The closed end of a solenoid's steel can is too thin for the flux that must pass from it into the pole tube. Add iron there.

The can is 58 mm across inside, with a corner radius of 1.5 mm at the bottom. That bottom is 2.5 mm thick and has a 32.3 mm hole, through which a 32 mm tube passes. The armature in the tube has a section of 387 mm²; aim to give the flux at least as much where it crosses the edge of the hole. A plastic bobbin, 56 mm in diameter, presses on the other side of your part, and every millimetre you use shortens the winding. Plastic is later injected round it all. The coil heats to about 120 °C. Volume is 100,000 a year.

At the hole's edge the can's bottom offers π x 32.3 x 2.5 = 254 mm², well under the armature's 387. A flat ring 2 mm thick raises that to 457 mm², with some to spare for imperfect contact, and costs the winding only 2 mm.

The bore matches the can's, 32.3, so the ring comes as close to the tube as the can does. The outside is 55 mm: that is the flat part of the can's floor inside the 1.5 mm corner radius, so the ring lies flat and does not ride up on the bend.

Low-carbon sheet DC01 carries flux well. One stroke of a compound die cuts bore and rim together. The ring is then tumbled and zinc-plated. Bobbin and can hold it between them, but only endwise: there is 1.5 mm between its rim and the can's wall, and the tube has just 0.15 mm of room all round in the bore. So the mould's core pin, a close fit in the 32.3 mm bores, must pass through can, ring and bobbin and centre the ring until the plastic has set. With that, it needs no features of its own.

CAD program (OpenSCAD, mm):

```openscad
// Flux ring.

$fn = 192;

CAN_D = 63;
CAN_R = 4;
COIL_BORE = 32.3;
FLUX_RING_D = CAN_D - 2 * CAN_R;
FLUX_RING_T = 2;  // doubles the can's bottom, where the flux enters the tube

eps = 0.01;

module rod(d, z0, z1) {
    translate([0, 0, z0])
        cylinder(d = d, h = z1 - z0);
}

outer = FLUX_RING_D;
inner = COIL_BORE;
length = FLUX_RING_T;

difference() {
    rod(outer, 0, length);
    rod(inner, -eps, length + eps);
}
```
